- Clamps a locking disc, a shim and a bearing's inner rings onto the end of a spindle.
- Datum: spindle axis; z 0 is the outer face of the locking disc, away from the bearing.
- Disc: square hole of 32.1, radius 50. A locking pawl works on its rim and comes in to radius 44.
- Spindle: 32 square in the disc, ends 0.5 below z 0, solid alloy steel that can be drilled and tapped.
- Springs at the other end pull the spindle away with 2860 N.
- A camera head of up to 195 kg hangs on that end, 0.24 m from the middle of the bearing, which has two rows of taper rollers. Only the cap keeps the spindle in it.
- A plastic cover lies 8 mm above z 0.
- The spindle turns by hand, 135 degrees at most. Dry.
- 80 a year.

The cap must bear on the disc and never on the spindle, whose end stands 0.5 mm back. So it is a flat round plate that reaches past the square hole. The hole's corners lie at radius 22.7; the cap's 28 mm overlaps them by 5 mm and stays well inside the pawl.

Height is short, since the cover is 8 mm away. I take 6 mm of S235 and four M6 countersunk screws, which leave the face flush and 2 mm free.

The screws sit at ±8 mm both ways. Their 13.4 mm heads then clear each other, and the threads keep 5 mm of steel to the edge of the square. Each carries 2860 / 4 = 715 N from the springs. The head adds more. Its 195 x 9.81 x 0.24 = 459 N m load each row of rollers with about 11.8 kN, as their lines of force meet the axis some 39 mm apart, and the taper turns this into a push of about 5 kN on the cap. So each screw carries about (2860 + 5000) / 4 = 2 kN, under a third of the 6.7 kN that it gets from tightening to 8 N m.

With bare threads nothing would keep the screws from working loose, and then the head could slide out and fall. So I set them in medium-strength threadlocker, on clean threads, and afresh each time the cap has been off. A hexagon key still undoes them.

The cap is laser-cut, then drilled and countersunk in a jig. Zinc keeps off rust.

The part in FreeCAD (millimetres):

```python
"""Spindle cap.

Here z 0 is the outer face of the bearing's inner rings, and z points toward the bearing.
The disc's outer face, the brief's z 0, is at z -9, and the cap reaches from there out to z -15.
"""

import FreeCAD as App
import Part
from FreeCAD import Vector

CLEARANCE = {3: 3.4, 4: 4.5, 5: 5.5, 6: 6.6, 8: 9, 10: 11, 12: 13.5}
SUNK_HEAD = 2.24  # ISO 10642, in diameters
SHIM_T = 1
DISC_T = 8
DISC_Z, SPINDLE_CAP_D, SPINDLE_CAP_T = -SHIM_T - DISC_T, 56, 6
SPINDLE_CAP_BOLT_D = 6
SPINDLE_CAP_BOLTS = [(x, y, DISC_Z - SPINDLE_CAP_T) for x in (-8, 8) for y in (-8, 8)]  # M6 x 20 sunk screws, set in threadlocker: they keep the head from falling


def clear(d, grip, seats):
    """Clearance holes, countersunk for the heads, from seats that face down."""
    head, hole = SUNK_HEAD * d / 2, CLEARANCE[d] / 2
    tools = []
    for x, y, z in seats:
        tools.append(Part.makeCylinder(hole, grip + 2, Vector(x, y, z - 1)))
        tools.append(Part.makeCone(head, hole, head - hole, Vector(x, y, z)))
    return tools


# clamps disc, shim and cones against the spindle's shoulder
cap = Part.makeCylinder(SPINDLE_CAP_D / 2, SPINDLE_CAP_T, Vector(0, 0, DISC_Z - SPINDLE_CAP_T))
for tool in clear(SPINDLE_CAP_BOLT_D, SPINDLE_CAP_T, SPINDLE_CAP_BOLTS):
    cap = cap.cut(tool)

result = cap.removeSplitter()
Part.show(result)
```
